A 250 kg vacuum pump rolls on one rear and two front casters. Each front caster is carried by an arm that sticks out from the pump's round body. One design should serve left and right.
- Body: a vertical shell, 510 mm outside, 5 mm wall, S355. The arm is joined to it permanently.
- The caster's stem is vertical, threaded M20 x 1.5, and stands 407.5 mm from the body's axis. It is screwed up and down for levelling.
- The arm's underside is 218 mm above the floor.
- A brass-tipped M6 x 25 set screw locks the stem. It must be reachable from the back on both sides and not stick out.
- Worst load, at a 3 mm floor joint: 876 N upward and 357 N horizontally at the wheel's axle. The axle is 40.5 mm above the floor and up to 11.5 mm outside the stem's axis.
- 400 a year.

The shell's thin wall shapes this arm. The load at the root is 876 × 0.164 + 357 × 0.1775 = 207 N·m. Spread over a root 162 mm wide and shared by the wall above and below, it gives 207,000 / 162 / 2 / (5²/6) = 153 MPa in the shell. A straight arm as wide as the tip, 70 mm, would give 355 MPa, which is the shell's yield.

From the root the sides taper to the tip, much as the bending moment falls. The arm is 10 mm S355 plate and sees about 80 MPa at the shell.

The tip's radius is 35 mm: 10 to the stem's surface plus the 25 mm set screw, which ends flush. Its hole lies at mid-thickness, so the arm can be turned over for the other side.

The outline is laser cut, then the holes are drilled and tapped. The stem engages only 10 mm of thread, half its diameter. That is the weak spot, to be tested.

CAD program (OpenSCAD, mm):

```openscad
// Caster arm.

$fn = 96;

BODY_R = 255;
PLATE = 10;
ARM_REACH = 407.5;
ARM_TIP = 35;
ARM_ROOT = 81;
ARM_TAPER = 15;
FRONT_STEM = 20;
LOCK = 6;
eps = 0.1;

function polar(r, angle) = [r * cos(angle), r * sin(angle)];

function arc(r, from, to) =
    [for (i = [0:$fn]) polar(r, from + (to - from) * i / $fn)];

root = asin(ARM_ROOT / BODY_R);
tip = 90 - ARM_TAPER;

module profile() {
    polygon(concat(
        [for (p = arc(ARM_TIP, -tip, tip)) p + [ARM_REACH, 0]],
        arc(BODY_R, root, -root)
    ));
}

difference() {
    linear_extrude(PLATE)
        profile();

    translate([ARM_REACH, 0, -eps])
        cylinder(d = FRONT_STEM, h = PLATE + 2 * eps);

    translate([ARM_REACH, 0, PLATE / 2])
        rotate([0, 90, tip])
            cylinder(d = LOCK, h = ARM_TIP + eps);
}
```
